A thumb wheel, 86 mm across, has to turn a 16 mm valve rotor on the same axis. Measured from that axis, the rotor has an M5 thread right through it, opened to 6.1 mm from 4 mm outward. The wheel has a 6.1 mm radial hole from 21 mm to its rim. Between them is a fixed 42 mm stem with a slot 7 mm wide, whose ends stop the part at 22° each way, about 20 mm out. The thumb may press with 50 N at the rim, and the rotor drags with up to 0.39 Nm. Rain gets in. The valve must come apart for service, and the wheel's rim has to stay smooth to the glove; 500 a year.

One radial pin can be driver, stop and fastener. It is 6 mm thick, so it has 0.5 mm on each side in the slot, and screws into the rotor with M5. Its shoulder seats 4 mm from the axis, and the 6 mm shank fills the rotor's wider hole, which takes the side load off the thread.

Pressed against the stop, the pin bends most when the thumb is on the far side of the wheel and the stem takes none of its push: by 50 N × (43 + 20) mm = 3.15 Nm, or 149 MPa. Stainless steel 303, which yields at 190 MPa or more, bears that without hardening, doesn't rust in the wet and turns well.

The pin ends 42.5 mm from the axis, just below the wheel's rim, where a 3 mm hexagon socket lets it be unscrewed. A relief behind the thread lets the shoulder seat fully. Medium thread lock keeps the pin from working loose as the wheel is pushed to and fro, and still gives way to the key.

CAD program (FreeCAD, mm):

```python
"""Drive pin."""

import math

import FreeCAD as App
import Part
from FreeCAD import Vector

KEY_DEPTH = 4
DRIVE_D = 6
DRIVE_AF = 3
DRIVE_SHOULDER = 4
DRIVE_END = 42.5
DRIVE_PIN = [(4, -5), (5, -4.5), (5, DRIVE_SHOULDER - 0.3), (DRIVE_D, DRIVE_SHOULDER), (DRIVE_D, DRIVE_END)]
DRIVE_RELIEF = (3.8, DRIVE_SHOULDER - 2.3, 2)


def shaft(profile):
    """A profile of (diameter, z) corners, solid to the axis."""
    corners = [(0, profile[0][1]), *profile, (0, profile[-1][1])]
    points = [Vector(d / 2, 0, z) for d, z in corners]
    face = Part.Face(Part.makePolygon(points + [points[0]]))
    return face.revolve(Vector(0, 0, 0), Vector(0, 0, 1), 360)


def groove(surface_d, root_d, z, width):
    outer = Part.makeCylinder((surface_d + 1) / 2, width, Vector(0, 0, z))
    return outer.cut(Part.makeCylinder(root_d / 2, width, Vector(0, 0, z)))


def hexagon(across_flats, z, height):
    r = across_flats / 2 / math.cos(math.pi / 6)
    points = [
        Vector(r * math.cos(i * math.pi / 3), r * math.sin(i * math.pi / 3), z)
        for i in range(6)
    ]
    face = Part.Face(Part.makePolygon(points + [points[0]]))
    return face.extrude(Vector(0, 0, height))


result = (
    shaft(DRIVE_PIN)
    .cut(groove(5, *DRIVE_RELIEF))
    .cut(hexagon(DRIVE_AF, DRIVE_END - 3, 3))
    .cut(Part.makeCylinder(DRIVE_AF / 2, 1, Vector(0, 0, DRIVE_END - KEY_DEPTH)))
)
Part.show(result)
```
